Two dummy jet engines stand side by side on the back of a toy quadcopter. They are decoration.

- Datum: the aircraft's centre, +y aft, z from the floor, mm. The deck under them is flat at z = 37 and ends at about y = 24; the tails stand out behind it.
- The deck has 2.3 mm holes at (±6, 17), through a 1.1 wall, and a raised bar along the centre line, 1.8 wide and 1 high, from y = 13 to 30.
- Separate intake tubes, 5.7 across in front and 5.5 behind, lie at x = ±5.2, z = 46.5 and reach from y = -2.2 to 8. They stand on a bulkhead, about 21 wide, that reaches from y = -2.2 to -1.1 and up to z = 44.5. They must show from the front, inside the engines' mouths.
- Bodywork on both sides leaves a half width of 11.2 at y = -4, 14.7 at y = 9 and 19.7 at y = 24.
- Height limit z = 60.
- One pair for each aircraft, 100,000 pairs a year.

Both engines come as one ABS injection moulding, so they are placed in one go and can't stand crooked to each other. A low strip on the centre line, 2 mm wide and 1.5 high, joins them in front and ends at y = 9, before the deck's bar begins.

Each cowl is a smooth hollow body with walls of 1.1 to 1.4 mm, open below for the core. The front is cut on a slant from z = 44 to 53, which opens a mouth around the intake tube. The crest stands at about z = 52 there, above the tube's top at 49.4. Sideways it is tight: at y = 8 the tube's radius is 2.74, and a cowl whose inner side leaned over gently from the deck to the crest would pass about 2.7 mm from the tube's axis and touch it. So the inner side rises almost upright past the tube and bends over only near the crest. It passes about 2.95 from the axis, which leaves about 0.2. The model below draws only the cowls, not the tubes. A flat fin, 2.5 mm high, spreads from each outer side and stays inside the bodywork.

The last 7.5 mm of each tail is solid. That is thick for such a moulding, so the melt enters at the tips, where it can pack them. One peg under each cowl goes through the deck and is glued there.

CAD program (build123d, mm):

```python
"""Thrusters."""

import math
from build123d import *

WALL, COVER_WALL = 1.0, 1.1
DRAFT, LEAST_DRAFT = 1.0, 0.6
GAP = 0.2  # the core starts this far ahead of the cowl's front, which leaves the front open
PEG_D = 2.0
DECK_Z = 37
THRUSTER = [(-1, 0.5, 5, 52, 11.8), (6, 0.6, 5, 52.3, 12.8), (14, 1.3, 5.3, 50, 13.2), (22, 1.8, 5.3, 46.3, 12), (28, 2.2, 4.8, 43, 8.8), (35.5, 2.8, 4, 39, 5.4)]
SCOOP = [(-1, 44), (6.5, 53)]  # y and z of the slanted mouth
FIN, FIN_H = [(11, 20), (15, 21), (16.5, 23.5), (11.5, 30.5), (8, 26)], 2.5
THRUSTER_PEG = (6, 17)
BULKHEAD_W = 21


def tan(degrees):
    return math.tan(math.radians(degrees))


def inset(corners, by):
    """An anticlockwise outline with each side moved inward."""
    moved = []
    for before, here, after in zip([corners[-1], *corners], corners, [*corners[1:], corners[0]]):
        a, b = [Vector(p[1] - q[1], q[0] - p[0]).normalized() for p, q in ((before, here), (here, after))]
        point = Vector(here) + (a + b) * (by / (1 + a.dot(b)))
        moved.append((point.X, point.Y))
    return moved


def skin(sections, ruled=True):
    """A loft through closed outlines in space."""
    return Solid.make_loft([Wire.make_polygon(corners) for corners in sections], ruled)


def block(foot, z0, top, z1):
    """A drafted block from one outline in plan to another."""
    return skin([[(x, y, z) for x, y in outline] for outline, z in ((foot, z0), (top, z1))])


def between(rows, y):
    """The row at y, on the straight line between its neighbours."""
    a, b = next((a, b) for a, b in zip(rows, rows[1:]) if y <= b[0])
    return tuple(p + (q - p) * (y - a[0]) / (b[0] - a[0]) for p, q in zip(a, b))


def post(d, z0, z1, draft=DRAFT):
    """A round boss or pin, d across at z0, that tapers toward z1."""
    way = 1 if z1 > z0 else -1
    return Solid.make_cone(d / 2, d / 2 - abs(z1 - z0) * tan(draft), abs(z1 - z0), Plane((0, 0, z0), z_dir=(0, 0, way)))


def thruster_body(wall=0.0):
    """One cowl, on the +x side."""
    sections = []
    for y, x0, x1, z, x2 in THRUSTER if not wall else [(THRUSTER[0][0] - GAP, *THRUSTER[0][1:]), *THRUSTER[1:-1]]:
        x0, x2, top, base = x0 + 1.05 * wall, x2 - 1.3 * wall, z - 1.2 * wall, DECK_Z - 0.2 * wall
        # the inner side rises almost upright, to clear the intake tube
        inside = Edge.make_bezier((x0, y, base), (x0 + 0.08 * (x1 - x0), y, base + 0.8 * (top - base)), (x0, y, top), (x1, y, top))
        outside = Edge.make_bezier((x1, y, top), (x1 + 0.5 * (x2 - x1), y, top), (x1 + 0.85 * (x2 - x1), y, base + 0.6 * (top - base)), (x2, y, base))
        sections.append(Wire([inside, outside, Edge.make_line((x2, y, base), (x0, y, base))]))
    return Solid.make_loft(sections)


def scoop():
    """What is cut from the cowls' front to open their mouths."""
    (y0, z0), (y1, z1) = SCOOP
    with BuildPart() as cut:
        with BuildSketch(Plane.YZ):
            Polygon((y0 - 3, DECK_Z), (y0 + 0.1, DECK_Z), (y0 + 0.3, z0), (y1, z1), (y0 - 3, z1), align=None)
        extrude(amount=BULKHEAD_W, both=True)
    return cut.part


with BuildPart() as cowls:
    add(thruster_body())
    add(block(FIN, DECK_Z, inset(FIN, 0.5), DECK_Z + FIN_H))
    with Locations((0, THRUSTER[0][0], DECK_Z)):
        Box(2 * THRUSTER[0][1], 10, 1.5, align=(Align.MIN, Align.MIN, Align.MIN))
    add(thruster_body(COVER_WALL), mode=Mode.SUBTRACT)
    with Locations(THRUSTER_PEG):
        add(post(PEG_D + 0.25, between(THRUSTER, THRUSTER_PEG[1])[3] - 0.9, DECK_Z - WALL - 0.5, LEAST_DRAFT))
    add(scoop(), mode=Mode.SUBTRACT)
    mirror(about=Plane.YZ)

result = cowls.part
```
